- Drives a cleaning pad's wheel at 75 to 1, and should resist being driven back by it.
- Datum: worm axis, at the point nearest the wheel's axis.
- Wheel: acetal, 75 right-hand teeth, thinned 0.2 mm for backlash, module 0.8, 20° pressure angle, 8 mm face; shaft centres 34 mm apart at right angles.
- Two ball bearings, 4 x 9 x 4 mm, with inner rings 5.6 mm across; their near faces lie 12.6 mm to each side.
- A plastic spur gear, 7.5 mm long with a 3.52 mm bore, ends at +26.5 mm.
- Housing wall: 6 mm from the axis.
- Speed 1,800 rpm; peak thrust 80 N either way; peak torque 0.064 N m. Greased.
- 120,000 a year.

A ratio of 75 with 75 teeth means a single start. The wheel's pitch diameter is 60 mm, so 34 mm centres leave 8 mm for the worm. The lead angle is atan(0.8 / 8) = 5.7°, low enough to resist back-driving with ordinary greased friction, though not by much.

Free-cutting brass runs well against acetal and turns quickly, thread included, from one bar.

The thread is 18 mm long at its pitch line and runs past both ends of the contact. Its tips are 9.6 mm across, clear of the housing. Beyond it the bar necks to 5.2 mm. That shoulder pushes on the bearing's inner ring and stays clear of the outer one.

The journals are 4.006 mm, for a light press fit. The gear's seat steps down to 3.6 mm, so the bearing slides over it unmarked. A knurl there bites into the gear's bore. With 80 N of thrust and 29 N of side force, bending at the 6 mm root is about 18 MPa.

The model, in CadQuery:

```python
"""Worm."""

import math
import cadquery as cq


def tan(degrees):
    return math.tan(math.radians(degrees))


MODULE = 0.8
PRESSURE_ANGLE = 20
WORM_D, WORM_L, WORM_NECK, WORM_SHOULDER, JOURNAL_D, WORM_ENDS = 8, 18, 5.2, 12.6, 4, (-17.5, 26.5)
LEAD = math.pi * MODULE
GEAR_L = 7.5
GEAR_SEAT = 3.6
WORM_FIT = 0.006


def turned(*outline):
    """A closed outline of (radius, z), revolved about z."""
    return cq.Workplane("XZ").polyline(outline).close().revolve(360, (0, 0, 0), (0, 1, 0))


def worm_groove():
    """Width of the worm's groove at its root, and the root and tip radii."""
    return LEAD / 2 - 2 * 1.25 * MODULE * tan(PRESSURE_ANGLE), WORM_D / 2 - 1.25 * MODULE, WORM_D / 2 + MODULE


def worm_chamfer():
    """Where the chamfer at the thread's end leaves the tips, and where it meets the neck."""
    top = WORM_L / 2 - 0.8
    return top, top + worm_groove()[2] - WORM_NECK / 2


def make_worm():
    """Single start, right hand, along z; the spur gear is pressed on the knurl of its +z end."""
    width, root, tip = worm_groove()
    neck, journal, seat, (top, foot) = WORM_NECK / 2, (JOURNAL_D + WORM_FIT) / 2, GEAR_SEAT / 2, worm_chamfer()
    half, step = [(tip, top), (neck, foot), (neck, WORM_SHOULDER), (journal, WORM_SHOULDER)], WORM_ENDS[1] - GEAR_L
    turns = 9
    path = cq.Wire.makeHelix(LEAD, turns * LEAD, root)
    mouth = width / 2 + (tip + 0.2 - root) * tan(PRESSURE_ANGLE)
    groove = (
        cq.Workplane("XZ")
        .polyline([(root, -width / 2), (tip + 0.2, -mouth), (tip + 0.2, mouth), (root, width / 2)])
        .close()
        .sweep(path, isFrenet=True)
        .rotate((0, 0, 0), (0, 0, 1), 180)
        .translate((0, 0, -turns / 2 * LEAD))
    )
    worm = turned(
        (0, WORM_ENDS[0]), (journal - 0.3, WORM_ENDS[0]), (journal, WORM_ENDS[0] + 0.3), *[(r, -z) for r, z in half[::-1]], *half,
        (journal, step - 0.4), (seat, step), (seat, WORM_ENDS[1] - 0.3), (seat - 0.3, WORM_ENDS[1]), (0, WORM_ENDS[1]),
    )
    return worm.cut(groove)


result = make_worm()
```
